The yoke carries 14 arc magnets of a small motor, 15 mm long and 10.5 mm in inner radius, each spanning 23.5°, and returns their flux while passing up to 0.4 Nm to the shaft at 1,472 rpm. Measured back from the magnets' front ends, the shaft has an 8.03 mm seat from 5 to 18.5 mm, with a 9.6 mm collar ahead of it, and a fixed bearing hub of 16.6 mm reaches 2.2 mm in among the magnets. Yearly need: 1,500.

Flux needs iron behind the magnets, but not all the way to the shaft. About half of each magnet's flux, over 2.15 mm of arc, turns through the rim. At 1.2 T in the magnet, a 1.75 mm rim sees 1.2 x 2.15 / 1.75 = 1.5 T, which plain steel carries. So the yoke is free-cutting steel, turned, with the outside and the reamed bore in one chucking to keep the air gap even.

The outside is 20.9 mm, which leaves 0.05 mm for glue under the magnets. A recess of 17.4 mm, 5 mm deep, is cut in each end. The front one clears the bearing hub by 0.4 mm all round and so saves length; the rear one saves mass.

The 5 mm web between them has an 8 H7 bore, pressed on the shaft up to its collar. It should hold at least 3 Nm, an estimate to be tested, so no key is needed.

The model, in build123d:

```python
"""Rotor yoke, built on its rear end at z = 0, so that the magnets' front ends are at z = 15.

Names that end in _Z are heights above the rear face of the whole drive, where the yoke's rear end stands at 28.5."""

from build123d import *

EDGE, LEAD = 0.2, 0.3  # broken edge, lead-in
GLUE = 0.05
STATOR_TOP_Z = 43.5
ROTOR_D = 25
ROTOR_L = 15
MAGNET_T = 2
ROTOR_Z = STATOR_TOP_Z - ROTOR_L
YOKE_BORE, YOKE_RECESS_D, YOKE_RECESS = 8, 17.4, 5


class Turned:
    """A turned shape: its outside and its bore from rear to front, as (diameter, height) or (diameter, height, chamfer).

    It keeps them as (radius, z) with the chamfers cut, and with z = 0 at its lowest face, which stands at self.base."""

    def __init__(self, outside, bore=None):
        self.base, self.length = outside[0][1], outside[-1][1] - outside[0][1]
        bore = bore or [(0, outside[0][1]), (0, outside[-1][1])]
        loop = [(Vector(c[0] / 2, c[1] - self.base), c[2] if len(c) > 2 else 0) for c in outside + bore[::-1]]
        cut = []
        for k, (corner, size) in enumerate(loop):
            beside = (loop[k - 1][0], loop[(k + 1) % len(loop)][0])
            cut.append([corner + (p - corner).normalized() * size for p in beside] if size else [corner])
        self.outside = [(p.X, p.Y) for some in cut[:len(outside)] for p in some]
        self.bore = [(p.X, p.Y) for some in cut[len(outside):] for p in some][::-1]

    def section(self):
        with BuildSketch(Plane.XZ) as half:
            with BuildLine():
                Polyline(*self.outside, *self.bore[::-1], close=True)
            make_face()
        return half.sketch


YOKE_WEB_Z = (ROTOR_Z + YOKE_RECESS, STATOR_TOP_Z - YOKE_RECESS)
YOKE_D = ROTOR_D - 2 * MAGNET_T - 2 * GLUE
YOKE = Turned(
    [(YOKE_D, ROTOR_Z, LEAD), (YOKE_D, STATOR_TOP_Z, LEAD)],
    [(YOKE_RECESS_D, ROTOR_Z, EDGE), (YOKE_RECESS_D, YOKE_WEB_Z[0]), (YOKE_BORE, YOKE_WEB_Z[0]),
     (YOKE_BORE, YOKE_WEB_Z[1], LEAD), (YOKE_RECESS_D, YOKE_WEB_Z[1]), (YOKE_RECESS_D, STATOR_TOP_Z, EDGE)])

with BuildPart() as yoke:
    revolve(YOKE.section(), Axis.Z)

result = yoke.part
```
